This is the fixed half of a gimbal's motor joint, 60 a year. Measure along the axis from the joint's output face. Two 6800 bearings (10 × 19 × 5 mm) sit at 5.4 to 10.4 and 20.5 to 25.5 mm; the front one sees up to 0.53 kN. Their outer rings are bonded in with retaining compound while a wave washer between them presses them apart. A stator with a 23 mm bore lies between 6.5 and 20.5 mm. The turning rotor, 50 mm across, closes the front with a disc up to 4 mm and ends at 22 mm. Behind, a driver board 36 mm across needs a room of its own, two M2 screws 30 mm apart and a way for the motor's leads, 15.5 mm off the axis. The next part bolts on at 33 mm with four M3 screws on a 43.5 mm circle and centres in a 47.55 mm recess, 1.3 mm deep. A slip ring's holder may be fixed to the back with two M2 screws 42 mm apart. Outdoor use.

One turned piece of 6061 carries stator, bearings and board, so their axes agree without adjustment.

A boss of 22.96 mm holds the stator outside and the front bearing inside. The rear bearing sits just behind the stator, in the same 19.02 mm bore. Boring the two seats in one pass keeps them in line; about 2 mm of wall is left between bearing and stator. A lip at the front, bored to 17 mm, stops the first bearing's outer ring. Its edge towards the bearing is only deburred, not chamfered: the ring's flat face ends at 18.4 mm at most, so up to 0.7 mm bears. A 17.5 mm lip with a 0.3 mm chamfer would open to 18.1 mm and leave 0.15 mm at most to bear on.

The flange is 50 mm across, like the rotor, and starts at 22.5 mm. The half-millimetre gap is narrow enough to hinder rain. Behind the rear bearing the piece opens to 37 mm for the board, with a 4 mm hole through the floor for the motor's leads.

A pilot of 47.5 mm, 1.2 mm high, centres the next part. The four M3 threads run through the full flange. Two M2 threads in the back take the slip ring's holder.

The model, in build123d:

```python
"""Joint base."""

import math
from build123d import *

PITCH = {2: 0.4, 3: 0.5, 4: 0.7, 6: 1}
LEAD_IN = 0.4
LONGER = 7
JOINT_D = 50
BEARING_Z = (5.4, 13.5)
BEARING_SEAT = 19.02
SPACER_ID = 17
BOSS_Z, STATOR_D, STATOR_Z, BASE_Z, BASE_FLOOR, BASE_ROOM_D = 4.6, (40.2, 23), (6.5, 13.5), (15.5, 26), 18.5, 37
BASE_PILOT = (47.5, 1.2)
BASE_PCD = 43.5
DRIVER_PCD = 30
PHASE_HOLE = (4, 15.5)
SLIP_SCREW_X = 21
DOWN = (Align.CENTER, Align.CENTER, Align.MAX)


def sin(angle):
    return math.sin(math.radians(angle))


def cos(angle):
    return math.cos(math.radians(angle))


def around(radius, angles):
    return [(radius * cos(a), radius * sin(a)) for a in angles]


def stepped(start, *lands, inside=False, lead_in=LEAD_IN):
    """The (diameter, z) outline of a shaft or bore from its lands (diameter, up to z), with every outer edge chamfered."""
    way, points = -1 if inside else 1, []
    for k, (d, end) in enumerate(lands):
        before = way * (d - lands[k - 1][0]) / 2 if k else 9
        after = way * (d - lands[k + 1][0]) / 2 if k + 1 < len(lands) else 9
        a, b = (round(min(lead_in, step), 3) for step in (before, after))
        points += [(d - 2 * way * a, start), (d, start + a)] if a > 0 else [(d, start)]
        points += [(d, end - b), (d - 2 * way * b, end)] if b > 0 else [(d, end)]
        start = end
    points = [(round(d, 3), round(z, 3)) for d, z in points]
    return [p for k, p in enumerate(points) if not k or p != points[k - 1]]


def outline(points, plane=Plane.XY, radius=0):
    with BuildSketch(plane) as sketch:
        with BuildLine():
            Polyline(*points, close=True)
        make_face()
        if radius:
            fillet(sketch.vertices(), radius)
    return sketch.sketch


def half_section(outside, inside=None):
    """The sketch that a turned piece is revolved from."""
    inside = inside or [(0, outside[0][1]), (0, outside[-1][1])]
    return outline([(d / 2, z) for d, z in outside + inside[::-1]], Plane.XZ)


def holes(places, d, depth, above=0.0):
    """Holes down each place's z."""
    with Locations(*places), Locations((0, 0, above)):
        Cylinder(d / 2, depth + above, align=DOWN, mode=Mode.SUBTRACT)


def tapped(places, d, depth):
    """Blind tapped holes, drilled three pitches deeper."""
    holes(places, d, depth)
    holes(places, d - PITCH[d], depth + 3 * PITCH[d])


def on(z, points, flip=False):
    return [Pos(x, y, z) * Rot(180 * flip, 0, 0) for x, y in points]


def both(half):
    return -half, half


DIAGONALS = (45, 135, 225, 315)
BASE_HOLES = around(BASE_PCD / 2, DIAGONALS)
BASE_END = BASE_Z[1] + BASE_PILOT[1]
DRIVER_HOLES = around(DRIVER_PCD / 2, (0, 180))
SLIP_HOLES, SLIP_THREAD = [(x, 0) for x in both(SLIP_SCREW_X)], 5


def base_outlines(extra):
    bore = stepped(BOSS_Z, (SPACER_ID, BEARING_Z[0]), (BEARING_SEAT, BASE_FLOOR + extra), (BASE_ROOM_D, BASE_END + extra), inside=True, lead_in=0.3)
    bore[2:4] = [(SPACER_ID, BEARING_Z[0])]  # the lip's edge towards the bearing is only deburred, so that the outer ring bears on it
    return stepped(BOSS_Z, (STATOR_D[1] - 0.04, STATOR_Z[1] + extra), (STATOR_D[1] + 2, BASE_Z[0] + extra), (JOINT_D, BASE_Z[1] + extra), (BASE_PILOT[0], BASE_END + extra), lead_in=0.3), bore


extra = LONGER

with BuildPart() as base:
    revolve(half_section(*base_outlines(extra)), Axis.Z)
    holes(on(BASE_END + extra, BASE_HOLES), 3, BASE_END - BASE_Z[0])
    holes(on(BASE_FLOOR + extra, DRIVER_HOLES), 2, BASE_FLOOR - BASE_Z[0])
    holes(on(BASE_FLOOR + extra, [(0, PHASE_HOLE[1])]), PHASE_HOLE[0], BASE_FLOOR - BASE_Z[0])
    if extra:
        tapped(on(BASE_END + extra, SLIP_HOLES), 2, SLIP_THREAD)

result = base.part
```
